A radio receiver of 20 × 16 × 4.5 mm and 3 g needs a seat near the nose of a racing quadcopter. It will be stuck down with foam tape, 18 × 9 mm.

The seat bridges two side plates, 42 mm apart and 1.5 mm thick. Each plate has one round-ended slot of 11.3 × 1.7 mm, already cut at a 10° nose-down slope. The part is bonded into the left plate's slot; the right plate is screwed up against it dry, and comes off for service. With the slot's middle as datum and x forward along the slope, the receiver's centre is at x = 2, and 2 mm right of the centre line. Its two antennas work at 2.4 GHz. The hardest stop is 20 g. We build 1,000 craft a year.

Very little load comes here: 3 g at 20 g is 0.6 N. One tab a side is enough, and the slots set the slope, so the part stays a flat plate with no bend. I rout it from 1.5 mm phenolic laminate, which fits the 1.7 mm slots and does not screen the antennas.

The receiver reaches from x = −8 to 12. The shelf runs from −9 to 13, which leaves 1 mm beyond it at each end, so the tabs sit 2 mm behind the shelf's own middle. They are 10 mm long and 45 mm across both tips, flush with the plates' outer faces. Their corners are rounded by 0.4 mm to find the slots. A relief of 0.8 mm radius at each root lets the edges meet the plates squarely.

The part in FreeCAD (millimetres):

```python
"""Front shelf. x and y start from the slots' middle; z = 0 is the underside, 0.75 below it."""

import math

import FreeCAD as App
import Part
from FreeCAD import Vector

PLATE_T = 1.5
INNER_Y = 21  # half the gap between the plates
OUTER_Y = INNER_Y + PLATE_T
CUT_R = 0.8  # least inside corner that the router leaves
RAMP_X = (-9, 13)
RAMP_TAB = 10


def deck_outline(ends, tab):
    """A plate that spans the body, with tabs on both sides and a relief at each tab's root."""
    tab_r = 0.4  # the rounded corners lead the tab in
    k = 1 - math.sqrt(0.5)  # from a corner's sides to the middle of its arc, per radius

    def quarter(end, out, side):
        """Three arcs of three points each, from the plate's end to the tab's outer side."""
        inner = side * INNER_Y
        outer = side * OUTER_Y
        root = out * tab / 2
        return [
            # plate corner
            Vector(end, inner - side * CUT_R),
            Vector(end - out * k * CUT_R, inner - side * k * CUT_R),
            Vector(end - out * CUT_R, inner),
            # relief
            Vector(root + out * 2 * CUT_R, inner),
            Vector(root + out * CUT_R, inner - side * CUT_R),
            Vector(root, inner),
            # tab corner
            Vector(root, outer - side * tab_r),
            Vector(root - out * k * tab_r, outer - side * k * tab_r),
            Vector(root - out * tab_r, outer),
        ]

    # counterclockwise from the +x end
    points = quarter(ends[1], 1, 1)
    points += reversed(quarter(ends[0], -1, 1))
    points += quarter(ends[0], -1, -1)
    points += reversed(quarter(ends[1], 1, -1))

    edges = []
    for i in range(0, len(points), 3):
        a, b, c = points[i : i + 3]
        edges.append(Part.Arc(a, b, c).toShape())
        edges.append(Part.LineSegment(c, points[(i + 3) % len(points)]).toShape())
    return Part.Face(Part.Wire(edges))


outline = deck_outline(RAMP_X, RAMP_TAB)
shelf = outline.extrude(Vector(0, 0, PLATE_T))

result = shelf
Part.show(result)
```
